A six-axis robot for deburring castings stands on a round steel pedestal. This part closes the pedestal's top and carries the robot. Sizes are from the centre of its upper face.

- Below: a welded steel drum, 800 mm outside, 8 mm wall.
- Above: the robot's foot, 524 × 504 mm and 30 mm thick, held by four M20 screws of class 12.9 on a 410 mm square.
- Two 16 mm dowels, 40 mm long, at (−228, 165) and (228, −165), bring the robot back to the same place. They mustn't stand out above the foot or drop through.
- Worst load: 16 kN m, overturning or twisting, when an axis runs into its stop.
- Indoors, with foundry dust and splashes.
- 300 a year. The whole machine has to stay light enough for a one-tonne truck.

The foot needs a flat, stiff face with strong threads. I laser-cut a disc of S235, which welds well to the drum, and face, tap and ream it only after welding, because the weld pulls it out of flat.

Finished thickness is 24 mm. Tilted over a corner, the foot loads one screw with 16 kN m / 0.58 m = 28 kN, and an M20 thread right through the plate has 1.2 diameters of engagement. In S235 that thread yields at about 160 kN, while a class 12.9 screw at its full torque pulls about 220 kN. So the screws must be tightened to 400 N m only, as for class 8.8, which clamps with about 125 kN each. A twist of 16 kN m needs 16 kN m / (4 × 0.29 m × 0.15 friction) = 92 kN each, so at that torque no nuts are needed underneath.

The dowel holes are blind, 15 mm deep. That leaves 25 mm of each dowel in the 30 mm foot, and about 4 mm of steel below the drill's point, so no dowel can fall through.

The disc has the drum's 800 mm diameter, with its upper edge rounded 8 mm. A 300 mm hole in the middle, well inside the screws, saves 13 kg.

The model, in FreeCAD:

```python
"""Pedestal top."""

import math
import FreeCAD as App
import Part
from FreeCAD import Vector

JIG_POINT = math.tan(math.radians(90 - 118 / 2)) / 2  # a drill's point, in diameters


def corners(a, b):
    return (a, b), (-a, b), (-a, -b), (a, -b)


def drilled(d, depth, spots):
    """A blind hole with its point, under each spot."""
    holes = []
    for x, y in spots:
        hole = Part.makeCylinder(d / 2, depth + 2, Vector(x, y, -depth))
        point = Part.makeCone(d / 2, 0, d * JIG_POINT, Vector(x, y, -depth), Vector(0, 0, -1))
        holes.append(hole.fuse(point))
    return holes


PEDESTAL_D, PEDESTAL_TOP, PEDESTAL_EDGE = 800, 24, 8  # the top is faced after welding
PEDESTAL_HOLE = 300
FOOT_SCREW, FOOT_SCREWS = 20, corners(205, 205)  # the thread goes right through the top
FOOT_DOWELS, FOOT_DOWEL, FOOT_DOWEL_IN = ((-228, 165), (228, -165)), 16, 15  # the robot goes back to the same place

top = Part.makeCylinder(PEDESTAL_D / 2, PEDESTAL_TOP, Vector(0, 0, -PEDESTAL_TOP))
rim = [e for e in top.Edges if isinstance(e.Curve, Part.Circle) and abs(e.CenterOfMass.z) < 1e-3]
top = top.makeFillet(PEDESTAL_EDGE, rim)

holes = [Part.makeCylinder(PEDESTAL_HOLE / 2, PEDESTAL_TOP + 2, Vector(0, 0, -PEDESTAL_TOP - 1))]
holes += [Part.makeCylinder(FOOT_SCREW / 2, PEDESTAL_TOP + 2, Vector(x, y, -PEDESTAL_TOP - 1)) for x, y in FOOT_SCREWS]
holes += drilled(FOOT_DOWEL, FOOT_DOWEL_IN, FOOT_DOWELS)

result = top.cut(holes).removeSplitter()
Part.show(result)
```
